Design the fixed half of a robot's wrist. Origin: where the forearm's axis (x, forward) crosses the tilt axis (y, left).

- Rear: face at x = −185 on an adapter with a Ø59.96 spigot, a 6 mm dowel at z = 40 and eight M8 threads on a 108 mm circle. Those screws go in from the front.
- Drive shaft along x: ball bearing 30 × 55 × 9 from −180 to −171, needle bearing 30 × 37 × 20 from −62 to −42. Its Ø63 bevel, and the Ø63 one it drives on y, must go in.
- Right: a reducer's output, Ø110, ends at y = −42, with twelve M6 screws on a 90 mm circle: three groups of four, 15° apart, one group toward the rear.
- Left: ball bearing 17 × 40 × 12 from y = 35, and a Ø46 seat from 48 to 65 for a hard sleeve. A Ø35 bevel goes in through the bearing's seat, and its mate from the front.
- Top: a reamed 6 mm hole at x = 0, y = −38 for the pin of the zero gauge, two M5 threads for a conduit clip, and an M8 one through the wall for a vent plug.

The moving half passes in front at 62 mm from the tilt axis. Tilted 125°, it comes within 41 mm of the forearm's axis between x = −130 and −50. Peak tilt torque is 840 N m with 80 kg on the tool. It holds grease. 400 yearly.

Shafts cross inside a closed, grease-tight body, and weight at the end of an arm is dear. That calls for a hollow casting: A356, sand-cast round one core and heat-treated to T6. It is then milled and bored from four sides, and drilled from the top.

A barrel about the tilt axis takes the reducer in a Ø110 recess on the right, and the spigot and inner bearing on the left. A neck runs back to a Ø125 flange, whose 12 mm land takes the M8 heads. The neck is about 80 mm wide but only 70 to 72 high, so the moving half clears it by about 5 mm at full tilt.

At x = −145 the neck carries 840 + 785 N × 0.145 m = 954 N m. Taken as an 82 × 72 mm oval round a 47 mm bore, that is about 27 MPa.

The front has a 46 mm bore for a press-in cap, through which the shaft's bevel is pressed on; the Ø63 bevels themselves come in by the 68 mm opening behind the reducer.

The two clip threads miss their need as drawn. The moving half tilts both ways, so it passes over them at 62 mm from the tilt axis; the barrel's skin is at 54, which leaves 8 mm for clip and conduit. They must move to the side of the neck, near x = −120 and z = 0, where the moving half doesn't reach.

CAD program (build123d, mm):

```python
"""Wrist housing."""

import math
from bisect import bisect
from itertools import accumulate
from typing import NamedTuple
from build123d import *

X, Y, Z = Vector(1, 0, 0), Vector(0, 1, 0), Vector(0, 0, 1)
CUT = Mode.SUBTRACT
PITCH = {3: 0.5, 4: 0.7, 5: 0.8, 6: 1, 8: 1.25, 10: 1.5, 12: 1.75, 16: 2, 20: 2.5}
CLEARANCE = {3: 3.4, 4: 4.5, 5: 5.5, 6: 6.6, 8: 9, 10: 11, 12: 13.5, 16: 18}
COUNTERBORE = {4: 8, 5: 10, 6: 11, 8: 15, 10: 18, 12: 20, 16: 25}
COUNTERSINK = {6: 13.44, 10: 22.4}  # ISO 10642
TIGHT = 0.03
SNUG = 0.01
STOCK, DRAFT = 3, 1.5  # on sand castings
O_GROOVE = {2: (1.5, 2.65), 3: (2.5, 4)}  # depth and width by cord: squeezed 25 and 17 per cent


def polar(radius, degrees, about=(0, 0)):
    return about[0] + radius * math.cos(math.radians(degrees)), about[1] + radius * math.sin(math.radians(degrees))


def ring(count, circle, start=0):
    return [polar(circle / 2, start + 360 * k / count) for k in range(count)]


def facing(way, x=0, y=0, z=0, turn=0):
    """The plane through x, y, z that looks that way, turned about its normal."""
    first = Y if way.X else X
    return Plane((x, y, z), first.rotate(Axis((0, 0, 0), way), turn), way)


class Bore(NamedTuple):
    """A hole from its mouth: "drill" (through), "flat" (flat-bottomed), "tap" or "ream"."""
    kind: str
    at: Vector
    along: Vector
    d: float
    depth: float
    countersink: float = 0
    fine: float = 0  # the pitch, if not coarse

    @property
    def core(self):
        """Diameter and depth of the drill that goes first."""
        if self.kind == "tap":
            pitch = self.fine or PITCH[self.d]
            return round(self.d - pitch, 1), self.depth + 2 * pitch
        return round(self.d - 0.14, 1) if self.kind == "ream" else self.d, self.depth


def bores(kind, face, points, d, depth, countersink=0):
    return [Bore(kind, face.from_local_coords(p), -face.z_dir, d, depth, countersink) for p in points]


class Bolts(NamedTuple):
    """Socket screws and dowels across a joint face that looks toward the heads."""
    face: Plane
    points: list
    d: int
    length: int
    grip: float
    sink: float = 0  # counterbore or spot face above the head's seat
    dowels: tuple = ()
    pin: int = 6  # dowel diameter; it is two diameters long
    through: float = 0  # thickness of a wall that is tapped right through
    flush: bool = False  # countersunk heads
    reamed: tuple = (0.02, -0.02)  # the dowels' holes over their size, on the heads' side and on the threads' side

    def on(self, plane):
        return self._replace(face=Plane(plane.location * self.face.location))

    def clear(self):
        top, under = self.face.offset(self.grip + self.sink), self.face.offset(self.grip)
        sunk = bores("flat", top, self.points, COUNTERBORE[self.d], self.sink) if self.sink else []
        pins = [Bore("ream", self.face.from_local_coords(p), self.face.z_dir, self.pin + self.reamed[0], self.pin + 1) for p in self.dowels]
        return sunk + bores("drill", under, self.points, CLEARANCE[self.d], self.grip, COUNTERSINK[self.d] if self.flush else 0) + pins

    def tapped(self):
        depth = (self.through or self.length - self.grip) + 2 * PITCH[self.d]
        return bores("tap", self.face, self.points, self.d, depth) + bores("ream", self.face, self.dowels, self.pin + self.reamed[1], self.pin + 1)

    def seats(self):
        return [self.face.location * Pos(*p, self.grip) for p in self.points]

    def pins(self):
        return [self.face.location * Pos(*p, -self.pin) for p in self.dowels]


class Seat(NamedTuple):
    """What a cutter clears above a floor: a diameter, or an outline. A spigot may stay in its middle; lead is the chamfer at its mouth, or on that spigot."""
    name: str
    floor: Plane
    shape: object
    height: float
    lead: float = 0
    spigot: float = 0


class ORing(NamedTuple):
    bore: float
    cord: int
    z: float

    @property
    def groove(self):
        """Its floor's diameter, and its two sides."""
        return self.bore, self.z - O_GROOVE[self.cord][1] / 2, self.z + O_GROOVE[self.cord][1] / 2


class Reducer(NamedTuple):
    """Two-stage cycloidal reducer with its own main bearings. The output face lies on z = 0, the rest above it."""
    name: str
    ratio: int
    outer: int
    body: int
    output: int
    length: int
    flange: tuple
    case_ring: tuple  # count, circle, thread, screw length
    groups: tuple  # screws in each of the three groups, degrees between them, circle
    screw: tuple  # thread, length, grip in the link (0: the screws pass through the carrier)
    sun: int
    cranks: int  # radius at which they stand
    kg: float
    wall: float = 0  # the case goes in from the input side, and is drawn onto a wall this thick by screws from the output side
    washer: float = 0  # thickness of a pressure ring under the heads of the carrier's screws
    dowels: tuple = ()  # in the output face

    @property
    def case_bolts(self):
        count, circle, d, length = self.case_ring
        points, thickness = ring(count, circle, 180 / count), self.flange[1] - self.flange[0]
        if self.wall:  # the front of the moving half covers two of their places
            return Bolts(facing(-Z, z=self.flange[0]), [p for p in points if p[1] < 0.45 * circle], d, length, self.wall, 3, through=thickness)
        return Bolts(facing(-Z, z=self.flange[1]), points, d, length, thickness)

    @property
    def output_bolts(self):
        (count, step, circle), (d, length, grip) = self.groups, self.screw
        points = [polar(circle / 2, group + step * (k - (count - 1) / 2)) for group in (0, 120, 240) for k in range(count)]
        return Bolts(facing(-Z), points, d, length, grip + self.washer, dowels=self.dowels) if grip else Bolts(Plane.XY, points, d, length, self.length)

    @property
    def o_ring(self):
        """Seals the case in its seat."""
        cord = 3 if self.body > 200 else 2
        return ORing(self.body - 2 * O_GROOVE[cord][0], cord, self.flange[0] - 1.3 * cord if self.wall else self.flange[1] + 1.3 * cord)

    @property
    def levels(self):
        """Top of the planet gears, and the three faces of the two discs."""
        return [round(f * self.length) for f in (0.18, 0.4, 0.56, 0.72)]


def mirrored(half):
    """An outline that is symmetric about its first axis."""
    return half + [(p[0], -p[1], *p[2:]) for p in half[::-1] if p[1]]


SHOULDER_X, SHOULDER_Z = 150, 540
LOWER_ARM = 870
ELBOW_RISE, FOREARM = 210, 1060  # 1,080 from the elbow axis to the wrist centre
R5 = Reducer("cycloidal reducer 162, 57 to 1, 410 N m", 57, 162, 132, 110, 58, (22, 36), (16, 148, 6, 25), (4, 15, 90), (6, 70, 0), 24, 31, 6, wall=14)
PILOT = 3  # depth to which a link's recess centres on a carrier
EAR_R = 154
WRIST_FLANGE = 875
NECK_PILOT = 60
ROOT_BEARING = (30, 55, 9)
NECK_X = WRIST_FLANGE - FOREARM
NECK_BOLTS = Bolts(Plane.XY, ring(8, 108, 22.5), 8, 25, 12, dowels=((0, 40),))
NECK_NEEDLE, NECK_NEEDLE_X, NECK_BEARING_X = (30, 37, 20), FOREARM - 62, WRIST_FLANGE + 5
NECK_SEAT = NECK_NEEDLE[1] - 0.04  # R6
J5_OUT = facing(-Y, y=-42, turn=90)
J5_CARRIER = facing(-Y, y=J5_OUT.origin.Y, turn=60)  # the nose face lies between two groups of its screws
WRIST_BARREL = [(0, -51), (120, -51), (120, -32, 2), (110, -29, 2), (108, 40, 16), (72, 47, 6), (58, 48, 2), (56, 67, 2), (0, 68)]
NECK_ROWS = [(NECK_X + 8, -45, 45, -42, 42, 2.2, 0), (-145, -41, 41, -36, 36, 2.8, 0), (-90, -40, 40, -35, 35, 3.2, 0), (-55, -40, 40, -36, 36, 3.2, 0), (-15, -39, 39, -42, 42, 3.2, 0)]
NECK_FLANGE = [(0, NECK_X - 6), (125, NECK_X - 6), (125, NECK_X + 14, 3), (92, NECK_X + 16, 6), (60, NECK_X + 40), (0, NECK_X + 40)]
WRIST_ROOM = [(0, NECK_X - 40), (48, NECK_X - 40), (48, NECK_X + 10, 20), (46, -82, 10), (30, -68, 6), (30, -37), (68, -37, 4), (68, 22, 14), (38, 34, 4), (38, 90), (0, 90)]
WRIST_THREADS = [Plane(Rot(0, way, 0) * facing(Z, 0, y, 54.6).location) for way, y in ((12, 18), (46, 30))]  # for a conduit clip
NOSE_D, NOSE_X, NOSE_BORE = 68, 48, 46
CROSS_BEARING, BEVEL_WAY, TILT_BEARING, TILT_SEAL = (17, 40, 12), 36, (50, 65, 7), (50, 65, 8)
SIDE_IN = 50
SPIGOT_END = SIDE_IN + TILT_SEAL[2] + TILT_BEARING[2]
SPIGOT_D = 46
SPIGOT_ROOT = SIDE_IN - 2
CROSS_Y = 35, SPIGOT_END + 1  # where the left shaft's inner and outer bearings start; the outer one sits in the moving half
DRUM_D = 186
LUG_Y = (190, 246)
ZERO_MARKS = {"base": [facing(Y, 0, 200, 160)], "turret": [facing(Y, 0, LUG_Y[1], 280), facing(X, SHOULDER_X + EAR_R, 88, SHOULDER_Z)],
              "lower arm": [facing(X, 157, 10), facing(-X, -133, -35, LOWER_ARM)], "elbow": [facing(-X, -127, 30), facing(Z, 214, 0, ELBOW_RISE + 108)], "forearm": [facing(Z, 275, 0, 76)],
              "wrist": [facing(Z, 0, -38, 60)], "tilt": [facing(Z, 0, -60, DRUM_D / 2), facing(-Y, 117, -80)], "hand": [facing(-X, -69, 0, 14)]}
ZERO_HOLES = {link: [hole for face in faces for hole in bores("ream", face, [(0, 0)], 6, 8)] for link, faces in ZERO_MARKS.items()}
J5_VENT = Plane(Rot(0, 40, 0) * facing(Z, 0, 20, 54.4).location)


def drain_hole(face, wall):
    return bores("drill", face, [(0, 0)], 6.8, wall) + bores("tap", face, [(0, 0)], 8, 11)


WRIST_SEATS = [Seat("flange face", facing(-X, NECK_X), 150, 8), Seat("pilot", facing(-X, NECK_X + 5), NECK_PILOT, 5, 0.5),
               Seat("quill bearing", facing(-X, NECK_BEARING_X + ROOT_BEARING[2] - FOREARM), ROOT_BEARING[1] - SNUG, ROOT_BEARING[2], 0.5),
               Seat("nose face", facing(X, NOSE_X), NOSE_D + 2, 14), Seat("cap seat", facing(X, 24), NOSE_BORE, NOSE_X - 24, 0.5),
               Seat("neck bearing", facing(X, NECK_NEEDLE_X - FOREARM), NECK_SEAT, 27), Seat("shaft way", facing(X, NECK_NEEDLE_X - FOREARM - 12), 34, 12),
               Seat("reducer face", J5_OUT.offset(PILOT), 124, 8), Seat("carrier recess", J5_OUT, R5.output, PILOT, 0.5), Seat("bevel way", facing(-Y), 68, 42),
               Seat("spigot end", facing(Y, y=SPIGOT_END), 76, 5), Seat("spigot", facing(Y, y=SPIGOT_ROOT), 90, SPIGOT_END - SPIGOT_ROOT, 0.8, SPIGOT_D + 2 * TIGHT),
               Seat("way in", facing(Y, y=SPIGOT_ROOT), CROSS_BEARING[1] + 0.6, SPIGOT_END - SPIGOT_ROOT),
               Seat("cross bearing", facing(Y, y=CROSS_Y[0]), CROSS_BEARING[1] - SNUG, SPIGOT_ROOT - CROSS_Y[0]), Seat("bevel way", facing(Y, y=20), BEVEL_WAY, CROSS_Y[0] - 20)]
NECK_LAND = Seat("screw land", facing(X, NECK_X + NECK_BOLTS.grip), 140, 12, spigot=93)
WRIST_HOLES = NECK_BOLTS.on(facing(X, NECK_X)).clear() + R5.output_bolts.on(J5_CARRIER).tapped()
WRIST_JIG_HOLES = drain_hole(J5_VENT, 34) + ZERO_HOLES["wrist"] + [hole for face in WRIST_THREADS for hole in bores("tap", face, [(0, 0)], 5, 8)]


def sketch(shape):
    """A face on XY from a diameter, from corners (u, v) or (u, v, radius), or from a tuple of circles (u, v, radius) and their tangents.

    A circle with a negative radius lies outside the face.
    """
    with BuildSketch(mode=Mode.PRIVATE) as drawn:
        if isinstance(shape, (int, float)):
            Circle(shape / 2)
        elif isinstance(shape, tuple):
            pairs = list(zip(shape, shape[1:] + shape[:1]))
            sides = [math.degrees(math.atan2(b[1] - a[1], b[0] - a[0]) - math.acos((a[2] - b[2]) / math.dist(a[:2], b[:2]))) for a, b in pairs]
            with BuildLine():
                for (a, b), come, go in zip(pairs, sides[-1:] + sides, sides):
                    wrap = (go - come) % math.copysign(360, a[2])
                    ThreePointArc(*[polar(a[2], come + wrap * t, a) for t in (0, 0.5, 1)])
                    Line(polar(a[2], go, a), polar(b[2], go, b))
            make_face()
        else:
            add(Face(Wire.make_polygon([p[:2] for p in shape])))
            for u, v, radius in (p for p in shape if p[2:] and p[2]):
                fillet(drawn.vertices().sort_by_distance((u, v, 0))[0], radius)
    return drawn.face()


def slab(shape, plane, height, mode=Mode.ADD, at=((0, 0),)):
    face = sketch(shape)
    extrude([plane.location * Pos(*p) * face for p in at], height, dir=plane.z_dir, mode=mode)


def turn(profile, plane=Plane.XY, mode=Mode.ADD, arc=360):
    """Revolves corners (diameter, z) or (diameter, z, radius) about the plane's normal."""
    section = Plane(plane.origin, plane.x_dir, -plane.y_dir) * sketch([(d / 2, *rest) for d, *rest in profile])
    revolve(section, Axis(plane.origin, plane.z_dir), arc, mode=mode)


def gable(face, half=90):
    """Trims a face that crosses the parting to its stock, with draft both ways."""
    eaves, ridge = STOCK - 1, STOCK - 1 + min(half * math.tan(math.radians(DRAFT)), STOCK)
    slab(mirrored([(ridge, 0), (eaves, half), (20, half)]), Plane(face.origin - face.x_dir * half, face.z_dir, face.x_dir), 2 * half, CUT)


def machine(seats):
    for seat in seats:
        d, top, lead = seat.shape, seat.height, seat.lead
        if seat.spigot:
            turn([(seat.spigot, 0), (d, 0), (d, top), (seat.spigot - 2 * lead, top)] + [(seat.spigot, top - lead)] * bool(lead), seat.floor, CUT)
        elif lead:
            turn([(0, 0), (d, 0), (d, top - lead), (d + 2 * lead, top), (0, top)], seat.floor, CUT)
        else:
            slab(seat.shape, seat.floor, seat.height, CUT)


def drill(holes):
    """Threads have their drilled hole below them."""
    cutters = {}
    for hole in holes:
        mouth = Plane(hole.at - hole.along * 0.5, z_dir=hole.along)
        for d, depth in [(hole.d, hole.depth)] + [hole.core] * (hole.kind == "tap"):
            cutters.setdefault((d, round(hole.along.Z)), []).append(Solid.make_cylinder(d / 2, depth + 0.5, mouth))
        if hole.countersink:
            cutters.setdefault("countersinks", []).append(Solid.make_cone(hole.countersink / 2 + 0.5, 1, hole.countersink / 2 - 0.5, mouth))
    for same_size in cutters.values():
        add(same_size, mode=CUT, clean=False)


def section(x, y0, y1, z0, z1, power, mid):
    """A full oval across x, widest at height mid, that leans in from there by the draft."""
    y, half, edges = (y0 + y1) / 2, (y1 - y0) / 2, []
    for high in (z1 - mid, z0 - mid):
        lean = math.tan(math.radians(DRAFT)) * abs(high)
        turns = [k * math.pi / 400 for k in range(401)]
        rise = [abs(math.sin(t)) ** (2 / power) if 0 < k < 400 else 0 for k, t in enumerate(turns)]
        fine = [Vector(x, y + (half - lean * r) * math.copysign(abs(math.cos(t)) ** (2 / power), math.cos(t)), mid + high * r) for t, r in zip(turns, rise)]
        run = [0, *accumulate((b - a).length for a, b in zip(fine, fine[1:]))]
        spots = [(bisect(run, s := run[-1] * k / 12) - 1, s) for k in range(1, 12)]
        points = [fine[0], *(fine[i] + (fine[i + 1] - fine[i]) * ((s - run[i]) / (run[i + 1] - run[i])) for i, s in spots), fine[-1]]
        ways = [Vector(0, -lean, way * high).normalized() * (run[-1] / 12) for way in (1, -1)]
        edges.append(Edge.make_spline(points, ways, parameters=list(range(13)), scale=False))
    return Wire(edges)


def even(rows, count=16):
    """Rows at even steps, on curves that pass through the given ones without overshoot."""
    spans = [math.hypot(b[0] - a[0], max(abs(v - u) for u, v in zip(a[1:5], b[1:5]))) for a, b in zip(rows, rows[1:])]
    rates = [[(v - u) / h for u, v in zip(a, b)] for a, b, h in zip(rows, rows[1:], spans)]
    slopes = [rates[0], *([2 * p * q / (p + q) if p * q > 0 else 0 for p, q in zip(a, b)] for a, b in zip(rates, rates[1:])), rates[-1]]
    for i in range(count):
        s, k = i * sum(spans) / (count - 1), 0
        while k < len(spans) - 1 and s > spans[k]:
            s, k = s - spans[k], k + 1
        t, h = s / spans[k], spans[k]
        yield [(1 + 2 * t) * (1 - t) ** 2 * a + t * (1 - t) ** 2 * h * p + t * t * (3 - 2 * t) * b + t * t * (t - 1) * h * q for a, b, p, q in zip(rows[k], rows[k + 1], slopes[k], slopes[k + 1])]


def sculpt(rows, plane=Plane.XY, wall=0):
    """Lofts through rows (x, y0, y1, z0, z1, fullness, widest line), a wall's thickness inside them."""
    inner = [(x, y0 + wall, y1 - wall, z0 + wall, z1 - wall, *rest) for x, y0, y1, z0, z1, *rest in rows]
    add(Solid.make_loft([plane * section(*row) for row in even(inner)]))


def wrist_housing_form():
    with BuildPart() as form:
        turn(WRIST_BARREL, facing(Y))
        gable(facing(-Y, y=J5_OUT.origin.Y - PILOT))
        sculpt(NECK_ROWS)
        turn(NECK_FLANGE, facing(X))
        gable(facing(-X, NECK_X))
        turn([(0, 20), (NOSE_D + 4, 20), (NOSE_D, NOSE_X + 8, 2), (0, NOSE_X + 9)], facing(X))
    return form.part


def wrist_housing_room():
    with BuildPart() as room:
        turn(WRIST_ROOM, facing(X))
        slab(62, facing(-Y), 80)
    return room.part


with BuildPart() as housing:
    add(wrist_housing_form())
    add(wrist_housing_room(), mode=CUT)
    machine([*WRIST_SEATS, NECK_LAND])
    drill(WRIST_HOLES + WRIST_JIG_HOLES)

result = housing.part
```
